- One of four removable legs that raise a toy quadcopter by at least 8 mm, for landing on carpet.
- Plugs from below into a round post. Datum: the post's axis at its lower end.
- Post: 2 mm bore, free for 7 mm upward; outside 3.2 mm diameter, clear of other parts on the side facing outward.
- A motor hangs further out, from 6.5 mm off the axis; stay below the datum there.
- Lands flat, or drops 100 mm: the 14 g aircraft brings 3.4 mJ to each leg. It must not break.
- Fitted by a child's fingers, and must stay in during flight.
- 800,000 a year.

The drop asks for a leg that gives, so it is a bent strut in PP. It runs outward from the post to a knee and then down to a foot 6 mm off the axis and 9 mm below the post, a little over the clearance asked for. The strut tapers toward the foot, as its bending does.

A 3 mm peg holds it. Its core is 0.15 mm under the bore, and four narrow ribs stand 0.1 mm over the bore's radius and crush as it goes in. The peg alone would take all the bending, so a 2.4 mm high heel lies against the outside of the post and shares it.

The strut is 1.7 mm wide, and the leg parts along its middle plane, which leaves the mould simple. It should yield at about 11 N. A full 100 mm drop probably exceeds that, so a leg may stay slightly bent; this needs a test.

The part in FreeCAD (millimetres):

```python
"""Landing leg."""

import FreeCAD as App
import Part
from FreeCAD import Vector

LEAD_IN = 0.3
POST_D = 3.2
POST_BORE = 2
PAD_W, PAD_T, PEG_H, LEG_W = 2.8, 2, 3, 1.7
LEG_KNEE, LEG_DROP, KNEE_T, ANKLE_T, TOE_H = (6, -4.3), 9, 1.5, 1, 1
HEEL_H, HEEL_T = 2.4, 1.1  # lies against the post's outside, and takes the bending off the peg
PEG_PLAY, PEG_GRIP, PEG_RIB_W = 0.15, 0.2, 0.4  # of its core and of its four crush ribs

(x, z), r, heel = LEG_KNEE, (POST_BORE + PEG_GRIP) / 2, POST_D / 2

# presses into a screw post
peg = Part.makeCylinder(r, PEG_H - 2 * LEAD_IN)
peg = peg.fuse(Part.makeCone(r, r - LEAD_IN, 2 * LEAD_IN, Vector(0, 0, PEG_H - 2 * LEAD_IN)))
peg = peg.rotated(Vector(0, 0, 0), Vector(0, 0, 1), 45)  # keeps the seam off the ribs
core = Part.makeCylinder((POST_BORE - PEG_PLAY) / 2, PEG_H)
ribs = [
    Part.makeBox(PAD_W, PEG_RIB_W, PEG_H, Vector(-PAD_W / 2, -PEG_RIB_W / 2, 0)),
    Part.makeBox(PEG_RIB_W, PAD_W, PEG_H, Vector(-PEG_RIB_W / 2, -PAD_W / 2, 0)),
]
peg = peg.common(core.multiFuse(ribs).removeSplitter()).removeSplitter()

# the strut tapers from the post to the knee, as its bending does
profile = [
    (0, 0),
    (heel, 0),
    (heel, HEEL_H - LEAD_IN),
    (heel + LEAD_IN, HEEL_H),
    (heel + HEEL_T - LEAD_IN, HEEL_H),
    (heel + HEEL_T + LEAD_IN, -LEAD_IN),
    (x + KNEE_T / 2, z + KNEE_T / 4),
    (x + ANKLE_T / 2, -LEG_DROP),
    (x - ANKLE_T / 2, -LEG_DROP),
    (x - KNEE_T / 2, z - KNEE_T / 4),
    (heel + LEAD_IN, -PAD_T),
    (0, -PAD_T),
]
points = [Vector(px, -LEG_W / 2, pz) for px, pz in profile]
leg = Part.Face(Part.makePolygon(points + points[:1])).extrude(Vector(0, LEG_W, 0))
pad = Part.makeBox(PAD_W, PAD_W, PAD_T, Vector(-PAD_W / 2, -PAD_W / 2, -PAD_T))
toe_l = ANKLE_T + 0.5
toe = Part.makeBox(toe_l, LEG_W, TOE_H, Vector(x - toe_l / 2, -LEG_W / 2, -LEG_DROP))

result = leg.multiFuse([pad, toe, peg]).removeSplitter()
Part.show(result)
```
